Where an actuator's square tube enters its housing, an O-ring has to be pushed into its gland and kept there. This part does that and completes the housing's front.

Datum: the tube's axis; x sideways, y up, z rearward; mm.
- Tube: 30 × 29, corners R12 at +x+y and −x−y, R3.6 at the others.
- Seat: flat on the housing at z 5. The gland there is 2.3 wide round the tube and narrows to 1.9 at z 6; its cord is 2.5.
- Tapped M3 holes in the seat at (14.3, 15.2) and (−14.6, −14.1); screw heads Ø5.5.
- The housing's step wall stands at x 20.0 at z 5, and x 20.35 at z −5; an R1 fillet joins it to the seat.
- Continue the housing's outside: at z 4 its side is at x −20.3, bowed at R200; its top is crowned at R400, with the crest at x 25.5, y 24.2; bottom y −17.8; corners R5.5. Ahead of that, the side leans in 2 and the top 4.3 per 4 of length. The face bulges at R48, crest at y 1, z −3.7.
- Outdoors, water jets; no thrust. 40,000 a year.

Nothing here needs a machined fit, so the collar comes from the die in A380 with all its holes, and is then tumbled and powder coated.

Every opening therefore has draft. The tube's opening clears the tube by 0.3 mm at the front and 0.75 mm at the seat. That still covers more than 1 mm of the 1.9 mm gland, so the O-ring cannot come out. The screw holes widen from 3.4 to about 4.2 mm toward the seat, and the head recesses open toward the front.

The screws sit at z 0, which leaves 5 mm of metal under each head. They lie on a diagonal, so they press on the ring from both sides of the tube.

Toward the housing's step the gap is 0.3 mm at the seat and widens forward, so that the collar drops in and centres only at the end. The coating sets that gap: the housing is coated too, and 0.06 to 0.08 mm on each face makes 0.12 to 0.16 mm, which leaves 0.14 to 0.18 mm. A gap of 0.1 mm would be 0.02 to 0.06 mm too small, and the collar would touch the step before it seats. So the collar's side stands at x 19.7 at the seat. Beside the tube, the sloping side leaves a lip of about 0.6 mm at the crest of the front face.

CAD program (build123d, mm):

```python
"""Collar."""

from math import radians, tan
from build123d import *

NEAR, FAR, TOP, BOTTOM = -20.3, 71.3, 24.2, -17.8
RECESS_X, RECESS_Y = 49.3, -9.7
CROWN_R, SIDE_R, CORNER_R = 400, 200, 5.5
DRAFT, BOTTOM_DRAFT = 1.35, 2.1
WALL = 2.5
CHAMFER_Z, CHAMFER_TOP, CHAMFER_FAR = 4, 4.3, 2.4
CHAMFER_NEAR = 2  # leaves the collar a lip beside the tube
FACE_R, FACE_Y, FACE_Z = 48, 1, -3.7  # the front face bulges: its radius and its crest
JOINT_Z = 63.5
GASKET_GAP = 0.9
COVER_Z = JOINT_Z + GASKET_GAP
CORNER_SCREWS = [(-17.4, 19.4), (68.4, 19.4), (68.6, -7.3), (-17.1, -16.2)]
COLLAR_X = 19.7  # 0.3 short of the housing's step, as both walls are powder coated
COLLAR_Z = 5
COLLAR_R = 1
COLLAR_PLAY = 0.3
COLLAR_SCREWS, COLLAR_SEAT_Z = [(14.3, 15.2), (-14.6, -14.1)], 0
TUBE_W, TUBE_H, TUBE_BROAD_R, TUBE_TIGHT_R = 30, 29, 12, 3.6
CLEARANCE = {3: 3.4, 4: 4.5}
ON_BASE = (Align.CENTER, Align.CENTER, Align.MIN)
FROM_TOP = (Align.CENTER, Align.CENTER, Align.MAX)


def slope(angle):
    return tan(radians(angle))


def rounded_polygon(corners, plane=Plane.XY):
    """A polygon through (x, y) or (x, y, radius)."""
    with BuildSketch(plane) as shape:
        Polygon(*[c[:2] for c in corners], align=None)
        for x, y, radius in (c for c in corners if len(c) == 3):
            fillet(shape.vertices().sort_by_distance((x, y, 0))[0], radius)
    return shape.sketch


def case_limits(z, inset):
    """Near, far, top, bottom and the recess's wall and roof at a station, drafted away from the joint."""
    run = z - CHAMFER_Z if z <= JOINT_Z else JOINT_Z - CHAMFER_Z - max(z - COVER_Z, 0)
    grow = run * slope(DRAFT) - inset
    return NEAR - grow, FAR + grow, TOP + grow, BOTTOM - run * slope(BOTTOM_DRAFT) + inset, RECESS_X + grow, RECESS_Y - grow


def case_outline(z, inset=0.0, chamfer=0.0, boss_r=None):
    """The crowned section of housing and cover. chamfer: how many times the front chamfer is taken off; boss_r: the radius of the corner bosses to leave out."""
    near, far, top, bottom, wall, roof = case_limits(z, inset)
    near, far, top = near + chamfer * CHAMFER_NEAR, far - chamfer * CHAMFER_FAR, top - chamfer * CHAMFER_TOP
    eaves = top - (far - near - 2) ** 2 / 8 / CROWN_R
    corners = [(near + 0.9, eaves), (far - 0.9, eaves), (far - 0.4, roof), (wall, roof), (wall, bottom), (near + 1.1, bottom)]
    with BuildSketch(Plane.XY.offset(z)) as shape:
        with BuildLine():
            RadiusArc(corners[5], corners[0], SIDE_R)
            RadiusArc(corners[0], corners[1], CROWN_R)
            RadiusArc(corners[1], corners[2], SIDE_R)
            Polyline(corners[2:])
        make_face()
        radius = CORNER_R - inset - 1.5 * chamfer
        radii = {3: WALL + inset, 4: max(3 - inset, 1)}
        if boss_r is None:
            radii |= {0: radius, 1: radius, 2: max(4 - inset, 1), 5: radius}
        else:
            for x, y in CORNER_SCREWS:
                with Locations(Location((x, y), 180 * (x < 0))):
                    Circle(boss_r, mode=Mode.SUBTRACT)
            roots = [v for v in shape.vertices() if any(abs((Vector(v) - Vector(c)).length - boss_r) < 0.01 for c in CORNER_SCREWS)]
            fillet(roots, 1)
        for k, r in radii.items():
            fillet(shape.vertices().sort_by_distance((*corners[k], 0))[0], r)
    return shape.sketch


def before_face(inset=0.0):
    """What lies ahead of the bulging front face, seen from the side; with an inset, ahead of the inner floor and its chamfer."""
    radius = FACE_R - inset
    low, high = ((y, FACE_Z + FACE_R - (radius ** 2 - (y - FACE_Y) ** 2) ** 0.5) for y in (-22, 16.5 if inset else 27))
    with BuildSketch(Plane.YZ.offset(-40)) as shape:
        with BuildLine():
            RadiusArc(high, low, radius)
            Polyline(low, (-22, -10), (30, -10), (30, high[1] + (30 - high[0]) * CHAMFER_Z / CHAMFER_TOP), high)
        make_face()
    return shape.sketch


def tube_outline(z=0.0, grow=0.0):
    """Two broad and two tight corners."""
    x, y, broad, tight = TUBE_W / 2 + grow, TUBE_H / 2 + grow, TUBE_BROAD_R + grow, TUBE_TIGHT_R + grow
    return rounded_polygon([(x, y, broad), (-x, y, tight), (-x, -y, broad), (x, -y, tight)], Plane.XY.offset(z))


def collar_opening():
    with BuildPart() as opening:
        loft([tube_outline(-CHAMFER_Z, COLLAR_PLAY), tube_outline(COLLAR_Z, COLLAR_PLAY + 0.45)])
    return opening.part


with BuildPart() as collar:
    loft([case_outline(-CHAMFER_Z, chamfer=2), case_outline(CHAMFER_Z), case_outline(COLLAR_Z, 0.3)], ruled=True)
    extrude(before_face(), amount=130, mode=Mode.SUBTRACT)
    extrude(rounded_polygon([(-30, -5), (COLLAR_X - 0.3, -5), (COLLAR_X, COLLAR_Z, COLLAR_R), (-30, COLLAR_Z)], Plane.XZ), amount=40, both=True, mode=Mode.INTERSECT)
    add(collar_opening(), mode=Mode.SUBTRACT)
    with Locations(*[(x, y, COLLAR_SEAT_Z) for x, y in COLLAR_SCREWS]):
        Cone(3.35, 2.9, 4, align=FROM_TOP, mode=Mode.SUBTRACT)
    with Locations(*[(x, y, COLLAR_SEAT_Z) for x, y in COLLAR_SCREWS]):
        Cone(CLEARANCE[3] / 2, 2.08, COLLAR_Z - COLLAR_SEAT_Z, align=ON_BASE, mode=Mode.SUBTRACT)

result = collar.part
```
